This cap keeps a toy car's wheel on its hollow axle, and holds accessories that must not turn with the wheel. All distances are from the axle's outer end.
1. Axle: fixed, 13 mm outside, 10.8 mm bore, back face 5.4 mm in; two notches in its end, top and bottom, 2 mm wide and 1.2 mm deep.
2. Behind the axle there is free room to 10.7 mm in; fore and aft of the axis it ends at 6.2 mm. A rib crosses it 4.4 to 5.6 mm aft of the axis; its lower edge is 4 mm above the axis, and the rear leg must pass under it.
3. Wheel: turns round the axle and pushes outward with a ring of 13.2 to 15.2 mm diameter, its face 0.4 mm in. Its recess is 18.4 mm wide and open outward; the wheel's face lies 2.6 mm out.
4. Accessory: construction-brick pin, 4.8 mm diameter, 7.8 mm long, with a snap lip at its end.
5. It is pushed on by hand, and stays on under a straight 70 N pull in ordinary room humidity.
6. 40,000 a year.

The pin needs the centre, so no screw can go there, and the hub has to snap in around it. Two legs pass through the axle's bore, and a bead on each catches 0.5 mm behind the back face. The lead-in is 25° and the back is square, because nylon softens in room air and a sloped back would then slide out. I estimate 90 N for a straight pull in that state, to be tested, and about half if one leg is levered out.

PA6 stands the bending of short legs. They taper from 1.3 mm at the root and follow the bore's curve.

Two curved slots in the flange lie right over the beads. Blades of the injection mould reach through them and form the square backs without slides. Each slot also breaks out through the rim and leaves a springy arm with a 0.3 mm pad for the wheel's thrust.

Two keys enter the notches and stop rotation. The 4.8 mm hole is 7 mm long and open behind, where the pin's lip clicks.

CAD program (CadQuery, mm):

```python
"""Hub. Snaps into the stub axle and keeps the wheel on; z = 0 is the back of the flange."""

import math
import cadquery as cq

SIDES = (1, -1)
RIB_DRAFT = 0.5
GAP = 0.1  # between mouldings that nest
STUB_D = 13
STUB_BORE = 10.8
NOTCH_W, NOTCH_DEPTH = 2.0, 1.2
HUB_D, HUB_T, HUB_HOLE, HUB_SINK = 17, 2, 4.8, 0.7
HUB_SLOT_R, HUB_SLOT_W, HUB_SLOT_FROM, HUB_SLOT_TO, HUB_BREAK = 5.2, 1.3, -47, 43, 11
LEG_ANGLE, LEG_L, LEG_T, LEG_ROOT = 41, 10.4, 0.9, 1.3  # degrees that each leg reaches to either side
TUBE_OUT, TUBE_L = 6.4, 5  # behind the hub's hole: the lip of a 4.8 x 7.8 construction-brick pin clicks over its open end
BEAD, BEAD_AT, BEAD_LAND = 0.5, 5.6, 0.6
BEAD_RAMP, BEAD_BACK = 25, 90  # degrees to the axle: the square back holds when the nylon has softened in room air; the hub is levered out one leg at a time


def section(points, plane="XZ"):
    return cq.Workplane(plane).polyline(points).close()


def polar(r, degrees):
    return (r * math.cos(math.radians(degrees)), r * math.sin(math.radians(degrees)))


def sectors(r0, r1, a0, a1):
    """Two ring sectors, opposite each other."""
    shape = cq.Workplane("XY")
    for turn in (0, 180):
        start, middle, end = (a0 + turn, (a0 + a1) / 2 + turn, a1 + turn)
        shape = (
            shape.moveTo(*polar(r0, start))
            .threePointArc(polar(r0, middle), polar(r0, end))
            .lineTo(*polar(r1, end))
            .threePointArc(polar(r1, middle), polar(r1, start))
            .close()
        )
    return shape


root, bore = HUB_SLOT_R, STUB_BORE / 2
back, ramp = (1 / math.tan(math.radians(a)) for a in (BEAD_BACK, BEAD_RAMP))
crest, foot = BEAD_AT + BEAD * back, 2 * BEAD
# The bead has the bore's curve, set out by BEAD, and the leg's edges are radial: so it bends no more at its edges than in its middle
bead = section([(bore - foot, foot * back - crest), (bore, -crest), (bore, -crest - BEAD_LAND), (bore - foot, -crest - BEAD_LAND - foot * ramp)]).revolve()
legs = (
    section([(root, 0), (bore - GAP, -crest), (root - 0.1, -LEG_L + 0.3), (root - 0.35, -LEG_L), (root - LEG_T, -LEG_L), (root - LEG_ROOT, 0)])
    .revolve()
    .union(bead.translate((BEAD, 0, 0)))
    .intersect(section([(0, 0), polar(HUB_D, -LEG_ANGLE), polar(HUB_D, LEG_ANGLE)], "XY").extrude(-LEG_L, taper=0.6))
    .mirror("YZ", union=True)
)

hole = HUB_HOLE / 2
hub = (
    cq.Workplane("XY")
    .circle(HUB_D / 2)
    .extrude(HUB_T)
    .faces(">Z")
    .edges()
    .fillet(0.4)
    .union(cq.Workplane("XY").circle((TUBE_OUT + 0.1) / 2).extrude(-TUBE_L, taper=RIB_DRAFT))
    .cut(section([(0, HUB_T), (hole + HUB_SINK, HUB_T), (hole + 0.06, HUB_T - HUB_SINK), (hole, -TUBE_L), (0, -TUBE_L)]).revolve())
)
# Each slot breaks out through the rim and leaves a spring arm, with a pad that takes the wheel's outward thrust
hub = (
    hub.cut(sectors(root, root + HUB_SLOT_W, HUB_SLOT_FROM, HUB_SLOT_TO).extrude(HUB_T))
    .cut(sectors(root + HUB_SLOT_W / 2, HUB_D, HUB_SLOT_FROM, HUB_SLOT_FROM + HUB_BREAK).extrude(HUB_T))
    .faces(">Z")
    .edges("%CIRCLE")
    .filter(lambda e: root - GAP < e.radius() < root + HUB_SLOT_W + GAP)
    .fillet(2 * GAP)
    .union(sectors(STUB_D / 2 + 0.4, HUB_D / 2, HUB_SLOT_FROM + HUB_BREAK, HUB_SLOT_FROM + 2 * HUB_BREAK).extrude(-0.3))
    .union(legs)
)
# Keys in the stub's notches
keys = (
    cq.Workplane("XY")
    .pushPoints([(0, s * (STUB_D + STUB_BORE) / 4) for s in SIDES])
    .rect(NOTCH_W - GAP, 1)
    .extrude(0.2 - NOTCH_DEPTH, taper=3)
)

result = hub.union(keys)
```
